We need the piece that carries a rear castor on an indoor delivery robot. Measure from the castor's swivel axis, x outward from the robot's middle. The castor's top plate is 50 x 50 mm with four 5.5 mm holes on a 38 mm square, and it bolts up against your underside from below. That seat lies 20 mm above the base plate, which has a 70 mm opening round the axis for the castor. Bought spacers 20 mm long and 12 across bridge the gap, over 5.5 mm holes in the base plate at (-22, 38), (-22, -38) and (44, 0).

The battery slides out past the inner side, so stay within 35 mm of the axis there. Left and right castors are arranged symmetrically about the robot's middle. Take 400 N on the castor, whose wheel trails 20 mm in any direction. Indoor, dry. 4,000 a year.

A flat plate does this job, so it is laser-cut from 5 mm S235, tapped in a jig and zinc-plated. No bends are needed because the spacers make the height.

The outline wraps the three spacer holes as a blunt triangle, 82 mm by 92. Its straight inner edge is 30 mm from the swivel axis, which leaves 5 mm to the battery's way. Being symmetrical about x, the same plate turned by half a turn serves the other side.

All seven holes are tapped M5 right through, so screws enter from below for both castor and spacers and no nuts have to be held above.

With the wheel trailing outward, the outer screw carries 400 × 42/66 = 254 N. At the nearer castor holes, 25 mm away, that is 6.4 N m on a net width of about 48 mm: roughly 32 MPa, far below the steel's 235.

CAD program (CadQuery, mm):

```python
"""Castor mount. Carries a rear castor on three spacers, beside the battery's way out."""

from math import cos, radians, sin
import cadquery as cq

BASE_T = 5


def grid(centre, dx, dy):
    """The four corners of a hole pattern."""
    return [(centre[0] + i * dx / 2, centre[1] + j * dy / 2) for i in (-1, 1) for j in (-1, 1)]


def around(angle, radius):
    """The place at that angle from the front."""
    return radius * sin(radians(angle)), -radius * cos(radians(angle))


CASTOR_PITCH = 38
MOUNT_RADIUS = 44
MOUNT_RIM = 8

CASTOR_HOLES = grid((0, 0), CASTOR_PITCH, CASTOR_PITCH)
MOUNT_HOLES = [around(angle, MOUNT_RADIUS) for angle in (-30, 90, 210)]

(x, y), tip = MOUNT_HOLES[2], MOUNT_RADIUS + MOUNT_RIM
side = [(x - MOUNT_RIM, y + MOUNT_RIM), (x + MOUNT_RIM, y + MOUNT_RIM), (tip, 12)]
mount = (
    cq.Workplane("XY")
    .polyline([(u, -v) for u, v in side] + side[::-1])
    .close()
    .extrude(BASE_T)
    .edges("|Z")
    .fillet(7)
    .faces(">Z")
    .workplane(origin=(0, 0, 0))
    .pushPoints(CASTOR_HOLES + MOUNT_HOLES)
    .hole(5)
)

result = mount
```
